An inflated cloth arm bends where two straight tubes meet. This part is the load-bearing cover at such a place; at rest it is straight.

- Bends 90 degrees either way about an axis across the tube. Two laces, on opposite lines where that axis meets the skin, carry all lengthwise thrust.
- Distances from the axis: the neighbouring tubes, 149 mm in bore, begin at 160 mm on both sides. This part goes inside them, with at least 10 mm for a ring seam.
- From 85 mm outward, fittings are sewn on, so the surface must be plain there. Reinforcing bands of 147.8 mm outer diameter lie inside from the same place.
- Nearer the axis, a strip is sewn on along each lace, from the axis to 90 mm on both sides, and gathers the cloth there. At top and bottom, four 7 mm ribs each are tied through the cloth, within 30 mm of the axis.
- Air at 200 kPa, 230 at most, held by a separate bag inside.
- Little force to bend; no stretch.
- 40 a year.

The air pulls 0.23 x 74.5 = 17 N/mm round the tube. Woven UHMWPE of 0.4 mm bears 130 N/mm and is thin enough to fold easily.

It doesn't stretch, so the length for bending must be stored. A quarter turn draws out 75 x pi / 2 = 118 mm on the outside. Six tucks, each 10 mm deep, hold 6 x 2 x 10 = 120 mm. Between them stand five folds. They spread over 76 mm at the top and bottom of the tube, where the cloth moves most, and close up to 36 mm at the laces, where the length stays the same. The folds rise 4 mm at top and bottom and run out to nothing at the laces.

Beyond the folds both legs are plain. The outside measures 148.9 mm, to slip into the 149 mm tubes, and the length of 344 mm puts 12 mm into each. The cloth is pleated over a form, which is cheap enough for 40 a year. Flat cloth needs a lengthwise seam that bears the 17 N/mm: a lap of 15 mm along one lace, where the length stays the same and doubled cloth hinders the bending least. It is turned inward to keep the outside at 148.9 mm, and sewn with three rows of stitches before the cloth is pleated. It runs on through the folds, though only its outer ply is drawn there.

The lap's inside lies 74.45 - 2 x 0.4 = 73.65 mm from the middle of the tube, but the reinforcing bands need 73.9 mm. So it ends 84 mm from the axis, just short of them. Beyond, the two edges butt, and the band behind them, woven UHMWPE of 160 N/mm, is sewn to each edge with three rows of stitches and bears the pull. The rows keep it from narrowing, so it may be cut on the bias.

Two things are asked of the neighbours' designers. The bands' own seams must keep 30 mm away from this lace. And the bag's tucks must be 2.4 mm open here instead of 1.6 mm, since with the lap the sleeve's tucks are 0.4 + 4 x 0.4 = 2 mm thick.

The part in CadQuery (millimetres):

```python
"""Straight joint sleeve."""

import math
import cadquery as cq

TUBE_R = 75
CLOTH, JOINT_CLOTH = 0.5, 0.4  # woven UHMWPE of 160 and 130 N/mm, lighter where it folds; the air pulls 15 N/mm round the tube
PLY_GAP = 0.05
JOINT_R = TUBE_R - CLOTH - PLY_GAP  # the plies of a ring seam, from the outside in
SEAM_AT = 160
LAP = 12
SEAM_LAP, SEAM_LAP_END = 15, 84  # the lengthwise lap along one lace, and its end from the axis: the reinforcing bands begin at 85, and join the butted edges from there
FOLDS = 5
FOLD_RISE = 4
GATHERED, SPREAD = 18, 38  # half length of the folds at the strips, and a quarter turn from them
TUCKED = 120  # spare cloth of a straight joint, in the tucks between its folds; a quarter turn draws out 118
SLEEVE_SLIT = 0.4


def sin(angle):
    return math.sin(math.radians(angle))


def cos(angle):
    return math.cos(math.radians(angle))


JOINT_SLEEVE = JOINT_R, JOINT_CLOTH, SLEEVE_SLIT, SEAM_AT


def fold_line(radius, at, rise=0, sunk=False, end=None):
    """Points round the joint, at -1 (first tuck) to 1 (last tuck). The folds run together at the strips and fan out between them. sunk: at the foot of a tuck. With end: the trimmed edge at that height."""
    r, points = radius - sunk * TUCKED / 2 / (FOLDS + 1), []
    for angle in range(0, 360, 15):
        c = cos(angle)
        spread = GATHERED + (SPREAD - GATHERED) * c * c
        x = (r + rise * spread / SPREAD * c * c) * c
        z = at * (spread if end is None else end)
        points.append(cq.Vector(x, r * sin(angle), z))
    return points


def closed(points):
    return cq.Wire.assembleEdges([cq.Edge.makeSpline(points, periodic=True, parameters=list(range(len(points) + 1)))])


def lofted(run):
    """The cloth between the lines, without the flat ends of the loft"""
    return [face for face in cq.Solid.makeLoft(list(run)).Faces() if face.geomType() != "PLANE"]


def pleated_body(radius, slit, end):
    """A plain leg, tucks and folds in turn, and a second leg, lofted one after the other. The tucks stand inward; under air they lie flat"""
    ridges = [fold_line(radius, (2 * k + 1) / FOLDS - 1, FOLD_RISE) for k in range(FOLDS)]
    ends, tucks = [fold_line(radius, at, end=end) for at in (-1, 1)], []
    for k, neighbours in enumerate(zip([ends[0], *ridges], [*ridges, ends[1]])):
        at = 2 * k / FOLDS - 1
        mouth, foot = fold_line(radius, at), fold_line(radius, at, sunk=True)
        lips = [[p + (q - p) * (slit / 2 / abs(q.z - p.z)) for p, q in zip(mouth, beside)] for beside in neighbours]
        feet = [[p + cq.Vector(0, 0, way * slit / 2) for p in foot] for way in (-1, 1)]
        tucks.append([closed(line) for line in (lips[0], *feet, lips[1])])
    folds = [(tucks[k][-1], closed(ridge), tucks[k + 1][0]) for k, ridge in enumerate(ridges)]
    first, last = map(closed, ends)
    runs = [(first, tucks[0][0]), *(pair for tuck in tucks for pair in zip(tuck, tuck[1:])), *folds, (tucks[-1][-1], last)]
    faces = [cq.Face.makeFromWires(first), *(face for run in runs for face in lofted(run)), cq.Face.makeFromWires(last)]
    return cq.Solid.makeSolid(cq.Shell.makeShell(faces)).fix()


def pleated(radius, thickness, slit, seam):
    outside = cq.Workplane(obj=pleated_body(radius, slit, seam + LAP))
    inside = cq.Workplane(obj=pleated_body(radius - thickness, slit + 2 * thickness, seam + LAP + 1))
    return outside.cut(inside)


def make_straight_joint_sleeve():
    """The lengthwise lap is drawn in the plain legs, its plies as one, and so are the butted edges beyond it. It runs on through the folds, pleated with the cloth, but there only its outer ply is drawn"""
    part = pleated(*JOINT_SLEEVE)
    strip = cq.Workplane("XY").box(SEAM_LAP, SEAM_LAP, 2 * SEAM_AT).translate((0, -JOINT_R, 0))
    for way in (-1, 1):
        lap = (
            cq.Workplane("XY")
            .workplane(offset=way * SEAM_LAP_END)
            .circle(JOINT_R - JOINT_CLOTH / 2)
            .circle(JOINT_R - 2 * JOINT_CLOTH)
            .extrude(way * (GATHERED + 4 * JOINT_CLOTH - SEAM_LAP_END))
            .intersect(strip)
        )
        part = part.union(lap)
    return part


result = make_straight_joint_sleeve()
```
